Please hold the gearmotor that drives both breakers. Take x from the middle, height from the motor's shaft, depth from the base plate's face.

- **Plate:** M4 threads at x ±41.5, heights 4 and 21; 3 mm dowels at x ±41.5, height -4. Feet have room from height -13 to 31, out to x ±47.7.
- **Motor:** 60 mm across, 58 long, 0.5 kg. Its front face is at depth 60, with a 12 mm boss and four M4 threads at x ±17, height ±17. It turns the cam with up to 2.5 N m.
- **Three switches in front:** M2 screws at (-2.25, 18.6), (7.25, 18.6), (±17.1, -5.9) and (±19.1, 3.3).
- **Live lead:** bare, at x -39.5, depth 38.5, tip at height -7.6. Stay 9 mm away.
- **Load:** the cam, at depth 78, is pushed up or down with 172 N at worst. It clears the breakers' rods by 0.2 mm.

Wires are tied to this part. 20,000 a year.

The cam has only 0.2 mm to the rods, so the bracket must place the shaft well and stay stiff. I made it a hat of 2.5 mm DC01 steel, formed in a progressive die and zinc plated. The motor hangs under the deck between two legs, whose inner faces are 64.5 mm apart.

The legs are 39 mm wide and stand edge-on to the load. The left one has a notch 19 mm wide and 11 mm high, which keeps it 9 mm off the live lead. That is the weakest section: half the load, 86 N, at 49 mm on 2.5 × 28 mm gives about 13 MPa. The motor's 2.5 N m, over the 67 mm between the legs' middles, adds up to 37 N on a leg. That acts at the deck, 32 mm from the section, and brings the stress to 17 MPa at most.

One foot has a round hole for its dowel, the other a slot. Together they set height and angle without jamming if the dowels' distance varies.

Below the legs' edge the deck runs on to height -25, to take the lower motor screws. A 12.2 mm hole centres the motor by its boss. The M2 threads are tapped in the deck, so the switches need no nuts behind it. Eight small slots take the wire ties.

CAD program (CadQuery, mm):

```python
"""Motor bracket: X across, Y up from the motor's shaft, Z the depth in front of the base plate.

Heights among the constants count from the plate's lower edge, where the shaft is at SHAFT_Z.
"""

from math import atan2, cos, degrees, hypot, radians, sin
import cadquery as cq

M2 = 2
M4_CLEAR = 4.5
PLAY = 0.1  # of a hole round its dowel, and all round the motor's boss
DOWEL_D = 3
LOAD_RUNS, LOAD_RUN_W = ((30.1, 34), (25.5, 45.5), (20.9, 57)), 9  # height and depth of three copper bars below the motor; the live lead stands on the first
LOAD_SENSE = (-32, LOAD_RUNS[0][1] + LOAD_RUN_W / 2)  # across and depth: the screw that holds the live lead's lug; the lead is at the same depth
SHAFT_Z = 64
TIE_AT, LEG_TIE, TIE_SLOT, TIE_SPAN = (24, 88.5), (78, 28), (4.5, 2.5), 6.4  # wire ties on the motor bracket: on its deck (x, height), on its left leg (height, depth)
SUPPLY_TIE = 46
MOTOR_FACE = 60
MOTOR_PCD = 48
MOTOR_BOSS = 12
BRACKET_T, BRACKET_LEG, BRACKET_Z, BRACKET_FOOT, BRACKET_HOLES = 2.5, 33.5, (55, 94), 47, 41.5
BRACKET_NOTCH = (19, 66)  # width and upper end: it keeps the left leg 9 off the bare live lead
BRACKET_SCREWS, BRACKET_PINS = ([(s * BRACKET_HOLES, z) for s in (-1, 1) for z in heights] for heights in ((68, 85), (60,)))
MICRO_OFFSET = 2.5
MICRO_PROUD = 1.6
MICRO_HOLES = (9.5, 6.6)
LIMIT_AT, LIMIT_R, OFF_R = 102, 9.8, 10.4  # a limit switch is set in the play of its screws to trip when the shaft has turned 88 degrees
MICRO_PLACES = ((-LIMIT_AT, LIMIT_R, -1), (0, OFF_R, 1), (LIMIT_AT, LIMIT_R, 1))  # for I, OFF and II: bearing, radius, and -1 if it is turned over
MICRO_SPOTS = [(MICRO_OFFSET + s * MICRO_HOLES[0] / 2, MICRO_PROUD + MICRO_HOLES[1]) for s in (-1, 1)]
SIDES = (-1, 1)


def polar(r, angle, centre=(0, 0)):
    return (centre[0] + r * cos(radians(angle)), centre[1] + r * sin(radians(angle)))


def turned(point, angle, centre=(0, 0)):
    """A point given about the centre, turned about it."""
    return polar(hypot(*point), degrees(atan2(point[1], point[0])) + angle, centre)


MOTOR_SCREWS = [polar(MOTOR_PCD / 2, a) for a in (45, 135, 225, 315)]
SWITCH_SCREWS = [turned((s * x, r + y), a) for a, r, s in MICRO_PLACES for x, y in MICRO_SPOTS]


def level(z):
    return cq.Workplane("XY", origin=(0, 0, z))


def across(x):
    """Sketch in Y and Z, looking along X."""
    return cq.Workplane("YZ", origin=(x, 0, 0))


def upright(y):
    """Sketch in X and Z; it extrudes toward -Y."""
    return cq.Workplane("XZ", origin=(0, y, 0))


def mirrored(points):
    """A whole outline from its right half."""
    return points + [(-x, y) for x, y in points[::-1]]


bend, apron = BRACKET_T / 2, (27, -25, 6)  # the deck's corner beyond the lower motor screws: x, y, radius
low, high = (z - SHAFT_Z for z in BRACKET_Z)
pins = [(x, z - SHAFT_Z) for x, z in BRACKET_PINS]
top = MOTOR_FACE + BRACKET_T
inside, outside = BRACKET_LEG - BRACKET_T / 2, BRACKET_LEG + BRACKET_T / 2  # faces of a leg

# The bent strip: inside radii first, then the outside ones
hat = [
    (inside, MOTOR_FACE),
    (inside, 0),
    (BRACKET_FOOT, 0),
    (BRACKET_FOOT, BRACKET_T),
    (outside, BRACKET_T),
    (outside, top),
]
part = (
    upright(high)
    .polyline(mirrored(hat))
    .close()
    .extrude(high - low)
    .edges("|Y")
    .filter(lambda e: abs(e.Center().x) < BRACKET_HOLES and 1 < e.Center().z < top - 1)
    .fillet(bend)
    .edges("|Y")
    .filter(lambda e: abs(e.Center().x) < BRACKET_HOLES and not 1 < e.Center().z < top - 1)
    .fillet(bend + BRACKET_T)
)
part = part.union(
    level(MOTOR_FACE)
    .center(0, apron[1])
    .box(2 * apron[0], low - apron[1], BRACKET_T, centered=(True, False, False))
    .edges("|Z and <Y")
    .fillet(apron[2])
)

# Motor and switches
part = (
    part.cut(level(MOTOR_FACE).circle(MOTOR_BOSS / 2 + PLAY).extrude(BRACKET_T))
    .cut(level(MOTOR_FACE).pushPoints(MOTOR_SCREWS).circle(M4_CLEAR / 2).extrude(BRACKET_T))
    .cut(level(MOTOR_FACE).pushPoints(SWITCH_SCREWS).circle(M2 / 2).extrude(BRACKET_T))
)

# Screws and dowels in the feet
screws = [(x, z - SHAFT_Z) for x, z in BRACKET_SCREWS]
part = (
    part.cut(level(0).pushPoints(screws).circle(M4_CLEAR / 2).extrude(BRACKET_T))
    .cut(level(0).pushPoints(pins[:1]).circle((DOWEL_D + PLAY) / 2).extrude(BRACKET_T))
    .cut(level(0).pushPoints(pins[1:]).slot2D(DOWEL_D + 1, DOWEL_D + PLAY).extrude(BRACKET_T))
)

# Wire ties
deck_ties = [(s * TIE_AT[0] + k * TIE_SPAN / 2, TIE_AT[1] - SHAFT_Z) for s in SIDES for k in SIDES]
leg_ties = [(LEG_TIE[0] - SHAFT_Z, LEG_TIE[1] + k * TIE_SPAN / 2) for k in SIDES]
part = (
    part.cut(across(0).pushPoints([(high - TIE_SPAN, SUPPLY_TIE)]).slot2D(*TIE_SLOT, 90).extrude(BRACKET_FOOT, both=True))
    .cut(level(MOTOR_FACE).pushPoints(deck_ties).slot2D(*TIE_SLOT, 90).extrude(BRACKET_T))
    .cut(across(-BRACKET_LEG).pushPoints(leg_ties).slot2D(*TIE_SLOT).extrude(BRACKET_T, both=True))
)

# Notch in the left leg
part = part.cut(
    cq.Workplane("XY")
    .box(2 * BRACKET_T, 2 * (BRACKET_NOTCH[1] - BRACKET_Z[0]), BRACKET_NOTCH[0])
    .edges("|X")
    .fillet(4)
    .translate((-BRACKET_LEG, low, LOAD_SENSE[1]))
)

result = part
```
